Stiffen the foot of the right-hand column post on a lobby robot. The post leans, is only 40 mm deep, and stands on an 8 mm aluminium base plate. By itself its foot is too short to resist someone leaning on the head.

Datum: the corner where the post's outer side face meets the plate's top, level with the rearmost plate thread. x points away from the post, y toward the display, z up.

- Plate threads, M6: x = 19, y = 0 and y = 38.
- Post threads, M6, square to its side face: y = 82.5, z = 34.7 and y = 65.1, z = 128.1.
- A side wall begins at x = 47.
- Two M8 countersunk screws, already in the plate: x = 38, y = 17 and y = 67. Their countersinks are 18 mm wide and reach in to x = 29.

The head load puts 55 N m on this post, fore or aft. Indoor use, 5 a year. The screws go in with the post already standing.

The post needs a longer foot, and an angle plate gives it one. It is laser cut from 3 mm aluminium 5052-H32 with a single bend. The upright lies on the post's side and the foot on the base plate.

The foot runs from 16 mm behind the first plate thread to 18 mm beyond the lower post thread, 116 mm in all. It is 31 mm wide, inside the side wall. It laps 2 mm over the two countersinks, so the M8 heads must not stand proud, and the angle plate has to come off before those screws can. All four holes are 6.6 mm, which gives M6 screws room to settle with the post in place.

The post's two threads are 95 mm apart, so 55 N m puts about 580 N on each screw. On 3 mm sheet that is 580/(6 x 3) = 32 MPa of bearing pressure. The foot's bend works harder, because the plate threads are only 38 mm apart; it has to be tested under load.

The upright is 160 mm high, enough to surround the upper screw. Its rear edge slopes down to 25 mm at the end of the foot, so the sheet is deepest next to the post.

The part in CadQuery (millimetres):

```python
"""Gusset right. x and z start at the brief's datum; y starts 250 mm behind it, so the plate threads are at y = 250 and 288."""

import math
import cadquery as cq

BEND = (98, 1075)
GLASS_LEAN = 10.5
BASE_Z, BASE_T = 135, 8
POST_D = (47, 87)
GUSSET_BOLTS = (-925, -830)
GUSSET_FEET = (250, 288)
SHEET_T, BEND_RADIUS = 3, 4
CLEARANCE = {3: 3.4, 4: 4.5, 5: 5.5, 6: 6.6, 8: 9}


def sin(angle):
    return math.sin(math.radians(angle))


def cos(angle):
    return math.cos(math.radians(angle))


BASE_TOP = BASE_Z + BASE_T
COLUMN = cq.Plane(
    origin=(0, *BEND),
    xDir=(0, -sin(GLASS_LEAN), cos(GLASS_LEAN)),
    normal=(0, cos(GLASS_LEAN), sin(GLASS_LEAN)),
)

POST_MID = sum(POST_D) / 2


def on_post(t, d=POST_MID):
    """(y, z) of a point of the column."""
    point = COLUMN.toWorldCoords((t, 0, d))
    return (point.y, point.z)


def bent(width, height, length):
    """Sheet with one bend: a foot along x and a leg up z."""
    outer = BEND_RADIUS + SHEET_T
    return (
        cq.Workplane("XZ")
        .moveTo(0, height)
        .lineTo(0, outer)
        .tangentArcPoint((outer, 0), relative=False)
        .lineTo(width, 0)
        .lineTo(width, SHEET_T)
        .lineTo(outer, SHEET_T)
        .tangentArcPoint((SHEET_T, outer), relative=False)
        .lineTo(SHEET_T, height)
        .close()
        .extrude(length / 2, both=True)
    )


bolts = [(y, z - BASE_TOP) for y, z in map(on_post, GUSSET_BOLTS)]
front, back, top = GUSSET_FEET[0] - 16, bolts[0][0] + 18, 160

outline = (
    cq.Workplane("YZ")
    .polyline([(front, 0), (back, 0), (back, 40), (bolts[1][0] + 14, top), (bolts[1][0] - 18, top), (front, 25)])
    .close()
    .extrude(40)
)
bolt_holes = cq.Workplane("YZ").pushPoints(bolts).circle(CLEARANCE[6] / 2).extrude(SHEET_T)
foot_holes = (
    cq.Workplane("XY")
    .pushPoints([(19, y) for y in GUSSET_FEET])
    .circle(CLEARANCE[6] / 2)
    .extrude(SHEET_T)
)

result = bent(31, top, 800).intersect(outline).cut(bolt_holes).cut(foot_holes)
```
